This is the top shell of a palm-sized indoor drone; we need 200,000 a year. Datum: the drone's centre at table level, nose toward −y, z up.

- Frame: flat rim at z 25 with a 0.9 mm wall; 26 mm wide between y ±26, 20.6 at the nose (y −40.5), 24.6 at the tail (y 37.5).
- Four 1.4 mm screws rise to z 30 at (±7.2, ±33), through round seats 3.5 mm wide at z 25.
- Nose lens: 17 mm wide, crowned to z 27.7. Side lenses: tops at z 24.8, within y ±3.2, out to x ±17.6. Trap all three.
- Power switch at (0, 22): button top z 24.9, travel 0.2 mm, worked by thumb.
- Cooling plate: top z 30.35, y −29 to 2.2. Keep it on its chip at y −19.8 and let its warm air out.
- Wires reach z 32.4 at y −2.6.

A hand may press 30 N on top.

The shell needs a good surface, a springy thumb key and threads for small screws, so I mould it in ABS with a 0.9 mm wall. The key is part of the roof: a 0.7 mm U-shaped slit frees a tongue 12 mm wide and 20.7 mm long. Its 2 mm plunger stands 0.3 mm above the button. Pressing it moves the plunger 0.5 mm, 11.5 mm from the root, a strain of 1.5 x 0.9 x 0.5 / 11.5² = 0.5%, which ABS takes repeatedly.

Two cross ribs ahead of the key stiffen the roof against the hand. A third stops 0.1 mm above the cooling plate, over its chip. Three slots in each side bevel let air out; they are cut straight upward, as is the key's slit, so neither needs a slide. Four 3.1 mm bosses enter the screw seats, and tabs 1.5 mm deep align the rim. An ear on each side covers a lens out to x 16.8, leaving its tip visible.

CAD program (build123d, mm):

```python
"""Canopy."""

import functools
import math
from build123d import *

RIM_Z = 25
SEAM_Z = 19
WALL = 0.9
RIB = 0.9
PLAY = 0.1
RIB_DRAFT = 0.7
PIN_DRAFT = 0.55
LEAD_IN = 0.3
HALF_W, NOSE_Y, TAIL_Y = 13, -40.5, 37.5
NOSE_HALF_W, TAIL_HALF_W, SHOULDER_Y = 10.3, 12.3, 26
NOSE_R, FLANK_R, TAIL_R = 2.2, 40, 4.5
BEVEL_Z, BEVEL_TOP_Z, SIDE_LEAN, BEVEL_IN, TAIL_IN = 29.5, 35, 0.5, 5.4, 3
SHOULDER_BLEND, CREASE_BLEND, CROWN_R, ROOF_SECTIONS = 2, 1.2, 55, 20
ROOF_ROWS = [(-44, 26), (-40.5, 29.1), (-36.5, 31.2), (-31, 32.7), (-23, 33.5), (-12, 33.7), (0, 33.5), (13, 33.2), (26, 32.8), (40, 32.3)]
VENTS, VENT_PITCH, VENT_L, VENT_W, VENT_X = 3, 6.2, 4.6, 1.1, 10.8
KEY_W, KEY_ROOT_Y, KEY_END_Y, KEY_R, KEY_SLIT = 12, 10.5, 31.2, 1.2, 0.7
KEY_MARK_Y, KEY_MARK_D, KEY_MARK_BEAD, KEY_MARK_H = 19.5, 6.6, 1.2, 0.4
PLUNGER_D, PLUNGER_GAP = 2, 0.3
EAR_X, EAR_ROOT_L, EAR_TIP_L, EAR_H, EAR_R = 16.8, 18, 11, 1.6, 1.5
ROOF_RIB_YS, ROOF_RIB_Z = (VENT_PITCH / 2, 9.4), 28.7  # across the canopy, ahead of the key
TAB_YS, TAB_W, TAB_DEPTH = (-19, 19), 1.2, 1.5  # canopy's locating tabs
BAR_W = 17
BAR_Z = 22.7
BAR_TOP_Z = 27.7
BAR_BACK_Y = NOSE_Y + WALL + 2 * PLAY
PILOT_D = 1.1
BOSS_D = 3.1
PILOT_L = 5.7
FRONT_SCREW = (7.2, -33)
TAIL_SCREW = (7.2, 33)
TOWERS = [(side * x, y) for x, y in (FRONT_SCREW, TAIL_SCREW) for side in (-1, 1)]
BOARD_T = 0.8
FLIGHT_Z = 22.5
FLIGHT_TOP_Z = FLIGHT_Z + BOARD_T
VIDEO_Z = 27.7
VIDEO_TOP_Z = VIDEO_Z + BOARD_T
CHIP_H = 0.85
CHIP_PAD_T = 0.8
SPREADER_T = 0.2
SPREADER_Z = VIDEO_TOP_Z + CHIP_H + CHIP_PAD_T
SWITCH_Y = 22
SWITCH_SIZE = (3, 2.5, 1.2)
BUTTON_OUT = 0.4
LOW = (Align.CENTER, Align.CENTER, Align.MIN)


def slope(degrees):
    return math.tan(math.radians(degrees))


def pair(x, y):
    return [(-x, y), (x, y)]


def corners_at(sketch, *points):
    return [v for v in sketch.vertices() if any(math.dist((abs(v.X), v.Y), p) < 0.01 for p in points)]


def post(at, root_z, tip_z, d, mode=Mode.ADD):
    """A round boss or cored hole, d across at its tip and drafted toward its root."""
    with Locations(Plane((*at, root_z), z_dir=(0, 0, math.copysign(1, tip_z - root_z)))):
        Cone(d / 2 + abs(tip_z - root_z) * slope(RIB_DRAFT), d / 2, abs(tip_z - root_z), align=LOW, mode=mode)


def pilot(at, mouth_z, end_z, d=PILOT_D, draft=0.0):
    """A pin hole, d across behind the lead-in at its mouth."""
    depth = abs(end_z - mouth_z)
    with BuildSketch(Plane((*at, mouth_z), x_dir=(1, 0, 0), z_dir=(0, -math.copysign(1, end_z - mouth_z), 0))) as hole:
        Polygon((0, 0), (d / 2 + LEAD_IN / 2, 0), (d / 2, LEAD_IN), (d / 2 - depth * slope(draft), depth), (0, depth), align=None)
    revolve(hole.sketch, Axis((*at, 0), (0, 0, 1)), mode=Mode.SUBTRACT)


def rib(xs, ys, root_z, tip_z, mode=Mode.ADD):
    """A rib between xs and ys at its tip, drafted toward its root."""
    with BuildSketch(Plane.XY.offset(tip_z)) as tip:
        with Locations((sum(xs) / 2, sum(ys) / 2)):
            Rectangle(abs(xs[1] - xs[0]), abs(ys[1] - ys[0]))
    with BuildSketch(Plane.XY.offset(root_z)) as root:
        grow = 2 * abs(tip_z - root_z) * slope(RIB_DRAFT)
        with Locations((sum(xs) / 2, sum(ys) / 2)):
            Rectangle(abs(xs[1] - xs[0]) + grow, abs(ys[1] - ys[0]) + grow)
    loft([root.sketch, tip.sketch], ruled=True, mode=mode)


def block(xs, ys, zs, mode=Mode.ADD):
    with Locations((sum(xs) / 2, sum(ys) / 2, sum(zs) / 2)):
        Box(*(abs(b - a) for a, b in (xs, ys, zs)), mode=mode)


def about(middle, size):
    return middle - size / 2, middle + size / 2


def plan(z, side_in, nose_in, tail_in, wall=0.0):
    """The body seen from above at height z, drawn in at the sides, nose and tail."""
    nose = (NOSE_HALF_W - side_in - wall, NOSE_Y + nose_in + wall)
    tail = (TAIL_HALF_W - side_in - wall, TAIL_Y - tail_in - wall)
    flanks = [(HALF_W - side_in - wall, y) for y in (-SHOULDER_Y, SHOULDER_Y)]
    half = [nose, *flanks, tail]
    with BuildSketch() as outline:
        Polygon(*half, *[(-x, y) for x, y in half[::-1]], align=None)
        fillet(corners_at(outline, *flanks), FLANK_R - wall)
        fillet(corners_at(outline, nose), NOSE_R - wall)
        fillet(corners_at(outline, tail), TAIL_R - wall)
    return Pos(0, 0, z) * outline.sketch


def ear_outline(z, inset=0.0):
    """The lamp ear on the left side, seen from above."""
    root_x, tip = HALF_W - WALL / 2, (EAR_X - inset, EAR_TIP_L / 2 - inset)
    with BuildSketch() as outline:
        Polygon((root_x, inset - EAR_ROOT_L / 2), (tip[0], -tip[1]), tip, (root_x, EAR_ROOT_L / 2 - inset), align=None)
        fillet(outline.vertices().group_by(Axis.X)[-1], EAR_R)
    return Pos(0, 0, z) * outline.sketch


@functools.cache
def roof_line():
    return Edge.make_spline([Vector(0, y, z) for y, z in ROOF_ROWS])


def roof_height(y):
    return roof_line().intersect(Plane.XZ.offset(-y)).vertex().Z


def under_roof(wall):
    """All that lies under the canopy's crowned top, or under its inner face."""
    reach, sections = HALF_W + 3, []
    for k in range(ROOF_SECTIONS):
        point, way = roof_line() @ (k / (ROOF_SECTIONS - 1)), roof_line() % (k / (ROOF_SECTIONS - 1))
        y, top = point.Y + wall * way.Z, point.Z - wall * way.Y
        eaves = top - reach ** 2 / (2 * CROWN_R)
        with BuildSketch(Plane.XZ.offset(-y)) as section:
            with BuildLine():
                ThreePointArc((-reach, eaves), (0, top), (reach, eaves))
                Polyline((reach, eaves), (reach, SEAM_Z), (-reach, SEAM_Z), (-reach, eaves))
            make_face()
        sections.append(section.sketch)
    with BuildPart() as roof:
        loft(sections)
    return roof.part


@functools.cache
def canopy_body(wall=0.0):
    """The canopy's outer body, or with wall the room in it: upright sides, a bevel, a crowned top."""
    drop = wall * 0.55                      # keeps the wall even on the bevel
    with BuildPart() as body:
        loft([plan(RIM_Z, 0, 0, 0, wall), plan(BEVEL_Z - drop, SIDE_LEAN, SIDE_LEAN / 3, SIDE_LEAN, wall),
              plan(BEVEL_TOP_Z - drop, SIDE_LEAN + BEVEL_IN, SIDE_LEAN + 2, SIDE_LEAN + TAIL_IN, wall)], ruled=True)
        fillet(body.edges().filter_by_position(Axis.Z, BEVEL_Z - drop - 0.01, BEVEL_Z - drop + 0.01), SHOULDER_BLEND - wall)
        add(under_roof(wall), mode=Mode.INTERSECT)
        fillet(body.faces().sort_by(SortBy.AREA)[-2:].sort_by(Axis.Z)[-1].edges(), CREASE_BLEND - wall)
    return body.part


def bar_outline(play):
    """The light bar seen from ahead, crowned like the canopy."""
    half, top = BAR_W / 2 + play, BAR_TOP_Z + play
    eaves = top - half ** 2 / (2 * CROWN_R)
    with BuildSketch(Plane.XZ.offset(-BAR_BACK_Y)) as outline:
        with BuildLine():
            ThreePointArc((-half, eaves), (0, top), (half, eaves))
            Polyline((half, eaves), (half, BAR_Z), (-half, BAR_Z), (-half, eaves))
        make_face()
    return outline.sketch


def key_slit():
    """The U-shaped slit that frees the power key."""
    with BuildSketch(Plane.XY.offset(BEVEL_Z)) as slit:
        with Locations((0, KEY_END_Y - KEY_W)):
            RectangleRounded(KEY_W + 2 * KEY_SLIT, 2 * (KEY_W + KEY_SLIT), KEY_R + KEY_SLIT)
            RectangleRounded(KEY_W, 2 * KEY_W, KEY_R, mode=Mode.SUBTRACT)
        with Locations((0, KEY_ROOT_Y)):
            Rectangle(2 * KEY_W, 2 * KEY_W, align=(Align.CENTER, Align.MAX), mode=Mode.SUBTRACT)
        with Locations(*pair((KEY_W + KEY_SLIT) / 2, KEY_ROOT_Y)):
            Circle(KEY_SLIT / 2)
    return slit.sketch


PLUNGER_Z = FLIGHT_TOP_Z + SWITCH_SIZE[2] + BUTTON_OUT + PLUNGER_GAP


@functools.cache
def make_canopy():
    with BuildPart() as ears:
        loft([ear_outline(RIM_Z), ear_outline(RIM_Z + EAR_H, 0.7)], ruled=True)
        fillet([e for e in ears.edges().group_by(Axis.Z)[-1] if e.center().X > HALF_W], WALL)
        mirror(about=Plane.YZ)
    with BuildPart() as inside:
        for at in TOWERS:
            post(at, BEVEL_TOP_Z, RIM_Z, BOSS_D)
        post((0, SWITCH_Y), BEVEL_TOP_Z, PLUNGER_Z, PLUNGER_D)
        add(under_roof(WALL / 2), mode=Mode.INTERSECT)
    with BuildPart() as tabs:               # tabs and roof ribs
        tab_x = HALF_W - WALL - 1.5 * PLAY
        for y in TAB_YS:
            rib((tab_x - TAB_W, HALF_W), about(y, RIB), BEVEL_TOP_Z, RIM_Z)
        for y in ROOF_RIB_YS:
            rib((-HALF_W, HALF_W), about(y, RIB), BEVEL_TOP_Z, ROOF_RIB_Z)
        rib((-HALF_W, HALF_W), about(TAB_YS[0], RIB), BEVEL_TOP_Z, SPREADER_Z + SPREADER_T + PLAY)  # keeps the heat spreader on its chip
        add(canopy_body(WALL / 2), mode=Mode.INTERSECT)
        for y in TAB_YS:
            block((tab_x - TAB_W, tab_x), about(y, RIB), (RIM_Z - TAB_DEPTH, RIM_Z))
        chamfer(tabs.edges().group_by(Axis.Z)[0].group_by(Axis.X)[-1], LEAD_IN)
        mirror(about=Plane.YZ)
    with BuildPart() as canopy:
        add([canopy_body(), ears.part])
        add(canopy_body(WALL), mode=Mode.SUBTRACT)
        add([inside.part, tabs.part])
        for at in TOWERS:
            pilot(at, RIM_Z, RIM_Z + PILOT_L, draft=PIN_DRAFT)
        # notch for the light bar, vents in the bevels, the power key and its round mark
        extrude(bar_outline(2 * PLAY), 3, mode=Mode.SUBTRACT)
        with BuildSketch(Plane.XY.offset(RIM_Z + 1)):
            with GridLocations(2 * VENT_X, VENT_PITCH, 2, VENTS):
                SlotOverall(VENT_L, VENT_W, rotation=90)
        extrude(amount=BEVEL_TOP_Z - RIM_Z, mode=Mode.SUBTRACT)
        extrude(key_slit(), BEVEL_TOP_Z - BEVEL_Z, mode=Mode.SUBTRACT)
        fall = math.degrees(math.atan2(roof_height(KEY_MARK_Y + 1) - roof_height(KEY_MARK_Y - 1), 2))
        with Locations(Location((0, KEY_MARK_Y, roof_height(KEY_MARK_Y) + KEY_MARK_H - KEY_MARK_BEAD / 2 + 0.05), (fall, 0, 0))):
            Torus(KEY_MARK_D / 2, KEY_MARK_BEAD / 2)
    return canopy.part


result = make_canopy()
```
